Sheets stacked 40 mm long form the core of a six-pole rotor and carry its magnets at 4,000 rpm. The shaft seat is 12.02 mm, and a straight knurl raises it to 12.2 mm. On the outside sit six arc magnets to a ring, each spanning 50 degrees, with an inner radius of 9.6 mm and a thickness of 2.25 mm, on 0.05 mm of glue; they must be placed evenly, without a fixture. The core returns 0.30 mWb a pole and transmits 1.2 N m at peak. Four packs, each turned 5 degrees on from the last, make up the length, and each pack has to hold together before pressing. At 80 sheets a motor, that is 120,000 a year.

At 120,000 a year a compound die pays, and it cuts bore and outline in one stroke, so they stay concentric. The sheet is 0.5 mm M400-50A; 20 make a 10 mm pack.

The outline is 19.1 mm, which leaves the glue its 0.05 mm under the magnets. With a 12 mm bore the ring is 3.55 mm wide. Half a pole's flux through it gives 0.15 mWb / (3.55 × 40 mm²) = 1.06 T, well short of saturation.

Six ribs, 1.5 mm wide and 0.8 mm high, stand in the 10 degree gaps between magnets and place them. They end 1.5 mm below the magnets' outer face, since a taller rib would lead more flux from one magnet to the next. The weld beads that hold a pack run along these ribs. The bore is plain: the shaft's knurl bites into it, and a pack can be pressed on at any angle.

CAD program (FreeCAD, mm):

```python
"""Rotor sheet."""

import FreeCAD as App
import Part
from FreeCAD import Vector

SHEET_T = 0.5
POLES = 6
MAGNET_ANGLE = 50
CORE_BORE = 12
CORE_D = 19.1
CORE_RIB_W, CORE_RIB_H, CORE_RIB_R = 1.5, 0.8, 0.25  # ribs between the magnets place them within half a degree


def rotor_body():
    """A rib stands in each gap between two magnets."""
    core = Part.makeCylinder(CORE_D / 2, SHEET_T)
    rib = Part.makeBox(2 * CORE_RIB_H, CORE_RIB_W, SHEET_T,
                       Vector(CORE_D / 2 - CORE_RIB_H, -CORE_RIB_W / 2, 0))
    outer_corners = [e for e in rib.Edges
                     if e.BoundBox.XMin > CORE_D / 2 and abs(e.CenterOfMass.z - SHEET_T / 2) < 1e-6
                     and abs(e.Length - SHEET_T) < 1e-6]
    rib = rib.makeFillet(CORE_RIB_R, outer_corners)
    ribs = [rib.rotated(Vector(0, 0, 0), Vector(0, 0, 1), i * 360 / POLES) for i in range(POLES)]
    body = core.multiFuse(ribs).removeSplitter()
    return body.rotated(Vector(0, 0, 0), Vector(0, 0, 1), (MAGNET_ANGLE + 360 / POLES) / 2)


sheet = rotor_body().cut(Part.makeCylinder(CORE_BORE / 2, SHEET_T))

result = sheet.removeSplitter()
Part.show(result)
```
